- Job: carries the pivot of a hand latch that holds a vacuum cleaner's motor head on its steel tank.
- Datum: the latch's pivot axis, level, 10 mm outside the tank's wall. The wall is 0.8 mm thick with an outer radius of 199 mm.
- The wall has two 3.2 mm rivet holes, 13 and 28 mm below the pivot.
- Pivot pin: 3 mm.
- The lever's two cheeks run outside this part, with 16.6 mm between them.
- The lever's wire loop has inward-turned ends 14 mm below the pivot. With the latch shut they come within 5.7 mm of the wall.
- Load: 110 N upward when shut, up to 210 N when the machine is lifted by its head.
- Wet, and touched by hand.
- Needed: 40,000 a year.

Rivets, a pin and two bearing cheeks call for a small U of sheet. It is 304 stainless, 1.2 mm thick, which will not rust against the stainless tank. At 40,000 a year it comes off a progressive die.

The U is 16 mm wide, which leaves the lever 0.3 mm on each side. Two ears of 4.5 mm radius carry the pin. At 210 N each ear bends with 105 × 8.8 = 924 Nmm at its root. On a 9 × 1.2 mm section that is 57 MPa, against a yield of 230 MPa.

Below the ears the sides drop to flanges 5 mm high. They stiffen the back past both rivets and still pass under the loop's ends. The back runs to 35 mm below the pivot, 7 mm past the lower rivet. The inside bend radius equals the sheet's thickness.

CAD program (CadQuery, mm):

```python
"""Latch base. The origin is the lever's pivot, and X points out from the tank."""

import cadquery as cq

tank_r = 199
latch_x = tank_r + 10
latch_t = 1.2
latch_rivets = (-13, -28)
rivet_hole = 3.2
ear_y, ear_r, flange_h, tail_l = 8, 4.5, 5, 35


def channel(back, half):
    """A long U of latch sheet with its back at x = back; its legs point along +X."""

    def bar(t):
        return (
            cq.Workplane("XY")
            .box(20 - t, 2 * (half - t), 120, centered=(False, True, True))
            .edges("|Z and <X")
            .fillet(2 * latch_t - t)
            .translate((back + t, 0, 0))
        )

    return bar(0).cut(bar(latch_t))


back = tank_r - latch_x

# Side view: the ear around the pivot, with the tail below it
side = (
    cq.Workplane("XZ")
    .moveTo(back, ear_r)
    .lineTo(0, ear_r)
    .threePointArc((ear_r, 0), (0, -ear_r))
    .lineTo(back + flange_h, -ear_r)
    .lineTo(back + flange_h, 1 - tail_l)
    .tangentArcPoint((-1, -1), relative=True)
    .lineTo(back, -tail_l)
    .close()
    .moveTo(0, 0)
    .circle(rivet_hole / 2)
    .extrude(10, both=True)
)

rivets = (
    cq.Workplane("YZ", origin=(back, 0, 0))
    .pushPoints([(0, z) for z in latch_rivets])
    .circle(rivet_hole / 2)
    .extrude(2, both=True)
)

result = channel(back, ear_y).intersect(side).cut(rivets)
```
